Large plastic covers close the body of a cleaning robot. Small brackets inside them tie their edges to the steel frame.
- The frame offers a flat face with an M4 thread. The screw's head is 12 mm wide.
- The cover's inner surface starts 15 mm above that face, 18 mm beyond the screw, and slopes back toward the level of the frame at 13.5 degrees.
- Covers vary in size and grow with warmth: allow 1.75 mm in every direction at the screw.
- A hand that pulls at a cover loads each bracket with 30 N, square to the cover.
- The cover must show no fixing on its outside.
- Washing water gets in. 2400 a year.

Nothing may show outside, so the bracket is bonded to the cover and screwed to the frame. That suggests a Z: a 26 mm foot on the frame, a riser, and a 17 mm leg that leans by 13.5 degrees and lies flat on the cover for the adhesive.

It is laser cut from 1.5 mm stainless sheet and bent twice, with no coating to come off under the glue. The foot's hole is 7.5 mm for an M4 screw, which gives the 1.75 mm of float. At full offset the 12 mm head still overlaps the hole's edge by 0.5 mm.

The foot is weakest at that hole, where 24 − 7.5 = 16.5 mm of width remain. A pull of 30 N square to the leg has a lever of 23 mm and makes 690 N mm on 6.2 mm³, or 111 MPa, which the sheet bears. Tumbling takes off the sharp edges.

The part in build123d (millimetres):

```python
"""Cleat."""

from functools import cache
from build123d import *

Z = Vector(0, 0, 1)


def rod(at, way, d, length, start=0.0):
    return Solid.make_cylinder(d / 2, length, Plane(Vector(at) + Vector(way).normalized() * start, z_dir=way))


def pierce(holes):
    """Cuts holes, each a place, a diameter and a depth, out of the part that is being built."""
    if holes:
        add([place * rod((0, 0, 0), -Z, d, depth) for place, d, depth in holes], mode=Mode.SUBTRACT)


def bore(places, d, depth=30, frame=Location()):
    pierce([(frame.inverse() * place, d, depth) for place in places])


def rounded(points, radii):
    """A polygon with round corners."""
    with BuildSketch() as sketch:
        Polygon(*points, align=None)
        for point, r in zip(points, radii if isinstance(radii, list) else [radii] * len(points)):
            if r:
                fillet(sketch.vertices().sort_by_distance(point)[0], r)
    return sketch.face()


def folded(points, t, r=None):
    """The section of a bent sheet whose middle runs through points; r: its inside radius."""
    points, r = [Vector(p) for p in points], r or t
    across = [Z.cross(b - a).normalized() for a, b in zip(points, points[1:])]
    mitres = [(a + b) * (t / 2 / (1 + a.dot(b))) for a, b in zip(across[:1] + across, across + across[-1:])]
    lefts = [a.cross(b).Z > 0 for a, b in zip(across, across[1:])]
    radii = [0, *(r + t * (not left) for left in lefts), 0, 0, *(r + t * left for left in lefts[::-1]), 0]
    return rounded([p + m for p, m in zip(points, mitres)] + [p - m for p, m in zip(points, mitres)][::-1], radii)


CLEAT_T, CLEAT_WIDE, CLEAT_FOOT, CLEAT_RISE, CLEAT_LEG = 1.5, 24, 26, 14.3, 17
CLEATS = {"Cleat": (13.5, (385, 890), (400, 890)), "Shoulder cleat": (11, (984,), (984,))}
CLEAT_SCREW = Pos(-18, 0, CLEAT_T)
FLOAT_HOLE = {4: 7.5, 5: 9}


@cache
def cleat(name):
    end = Vector(0, CLEAT_RISE) + Vector(CLEAT_LEG, 0).rotate(Axis.Z, -CLEATS[name][0])
    with BuildPart() as part:
        extrude(Plane.XZ * folded([(-CLEAT_FOOT, CLEAT_T / 2), (0, CLEAT_T / 2), (0, CLEAT_RISE), end], CLEAT_T), CLEAT_WIDE / 2, both=True)
        bore([CLEAT_SCREW], FLOAT_HOLE[4])
    return part.part


result = cleat('Cleat')
```
